The therapist sets the upper-arm length of an exoskeleton with one thumb, through 50 mm.

A fixed M8 screw lies along the arm. This part turns on it and takes a sliding carriage along. The carriage has a pocket for it, 46.2 mm long. From the pocket's near end, the first 19.6 mm are 23 wide and the rest is 43 wide.

The screw enters from the near end. At the arm's longest setting its tip is 20.1 mm into the pocket; at the shortest it runs 50 mm further and out at the other end.

A cover lies over the pocket, its surface 15.5 mm above the screw's axis, with a window 28 long and 31 wide above the pocket's wide part.

Forearm and patient can push or pull with 200 N along the screw, and the setting must not drift. Ten a year; indoors, touched daily.

One part has to be nut, thumbwheel and thrust collar. It is round throughout, so it is turned from 6061, knurled, and anodised blue to mark it as something to turn.

A 16 mm sleeve, 20 long, has the M8 thread. It sits at the near end, because there the screw still reaches through all 20 mm at the longest setting. Beyond it the bore opens to 12 mm, so the screw passes freely when the arm is shortened.

The wheel is 36 mm in diameter and 26 wide, and stands 2.5 mm proud of the cover: enough for a thumb, too little to catch a sleeve. Overall it is 46 mm long, which leaves 0.2 mm of end play in the pocket, and its end faces pass the 200 N to the carriage.

The thread's 1.25 mm pitch locks itself, at the price of 40 turns for the full travel.

The model, in build123d:

```python
"""Thumbwheel. The screw's axis is z, and the pocket's near end lies at z = 171.9."""

from build123d import *

LEAD = 0.5  # lead-in chamfer
WHEEL_X = (192, 218)
WHEEL_SLEEVE = 172
THUMBWHEEL_D = 36


def outline(*corners, plane=Plane.XY):
    """A closed sketch through corners (x, y) or (x, y, radius)."""
    radii = [corner[2] if len(corner) > 2 else 0 for corner in corners]
    with BuildSketch(plane) as sketch:
        with BuildLine():
            if any(radii):
                FilletPolyline(*[corner[:2] for corner in corners], radius=radii, close=True)
            else:
                Polyline(*[corner[:2] for corner in corners], close=True)
        make_face()
    face = sketch.sketch.face()
    return face if face.normal_at().dot(plane.z_dir) > 0 else -face


def profile(*corners):
    """The half section of a round piece through corners (diameter, z) or (diameter, z, chamfer)."""
    points, out = [Vector(corner[0] / 2, corner[1]) for corner in corners], []
    for k, corner in enumerate(corners):
        here, neighbours = points[k], (points[k - 1], points[(k + 1) % len(points)])
        out += [here + (other - here).normalized() * corner[2] for other in neighbours] if len(corner) > 2 else [here]
    return outline(*[(point.X, point.Y) for point in out], plane=Plane.XZ)


low, high = WHEEL_X
with BuildPart() as wheel:  # knurled, with an M8 thread in its sleeve
    revolve(profile((8, WHEEL_SLEEVE), (16, WHEEL_SLEEVE, LEAD), (16, low), (THUMBWHEEL_D, low, 1), (THUMBWHEEL_D, high, 1), (12, high), (12, WHEEL_SLEEVE + 20), (8, WHEEL_SLEEVE + 20)), Axis.Z)

result = wheel.part
```
